A moulded HDPE tank with 4 mm walls needs two threaded connections in its floor, one for the outlet and one for a level sensor. Each sits at a 20 mm hole in the floor.

Take the floor's outer face as zero. The tank stands on a deck whose underside is 8.5 mm lower. One connection passes through a 31 mm hole in that deck and keeps the tank in place; the other hole is wider. The fittings have G1/4 threads up to 10 mm long and 19 mm hexagons, and seal with a 13 × 1.5 mm O-ring under the hexagon. They must be reachable with a spanner below the deck.

Pressure is only the 150 mm of dilute peroxide above. The tank should drain as far as it can. 400 a year.

A 4 mm moulded wall is too thin for a G1/4 thread, so the thread gets a body of its own. It is turned from HDPE, because only the tank's own plastic welds to it soundly.

The body is 30 mm in diameter and 12 mm long. It fits the 31 mm deck hole with 0.5 mm all round, which locates the tank. It ends 3.5 mm below the deck, so the spanner gets at the hexagon. Its flat end face is wide enough for the hexagon and its O-ring.

On top a 19.8 mm spigot stands 2.5 mm up in the floor's hole and centres the boss for welding. It is spin-welded on the flat ring round the spigot, and the flash is trimmed back to the 30 mm: a bead laid round the outside would not enter the deck's hole, and the tank would stand on it. The spigot ends 1.5 mm below the tank's inner floor, so it makes no dam and the last liquid runs out. The thread goes right through, 14.5 mm in all.

CAD program (build123d, mm):

```python
"""Tank boss."""

import math
from build123d import *

WALL = 2.5  # height of the spigot; the tank's floor is 4 thick
PIPE_D = 13.16
BOSS_D = 30
BOSS_H = 12
BOSS_SPIGOT = 20


def rod(d, z0, z1, at=((0, 0),), on=Plane.XY, mode=Mode.ADD, taper=0):
    """Round bosses from z0 to z1."""
    with BuildSketch(on.offset(z0)) as sketch:
        with Locations(*at):
            Circle(d / 2)
    extrude(sketch.sketch, abs(z1 - z0), dir=on.z_dir * math.copysign(1, z1 - z0), taper=taper, mode=mode)


def bore(d, z0, z1, at=((0, 0),), on=Plane.XY, taper=0):
    rod(d, z0, z1, at, on, Mode.SUBTRACT, taper)


d = BOSS_D
spigot = BOSS_SPIGOT

with BuildPart() as boss:
    rod(d, -BOSS_H, 0)
    rod(spigot - 0.2, 0, WALL)
    chamfer(boss.edges().group_by(Axis.Z)[-1], 0.5)
    bore(PIPE_D, -BOSS_H, WALL)

result = boss.part
```
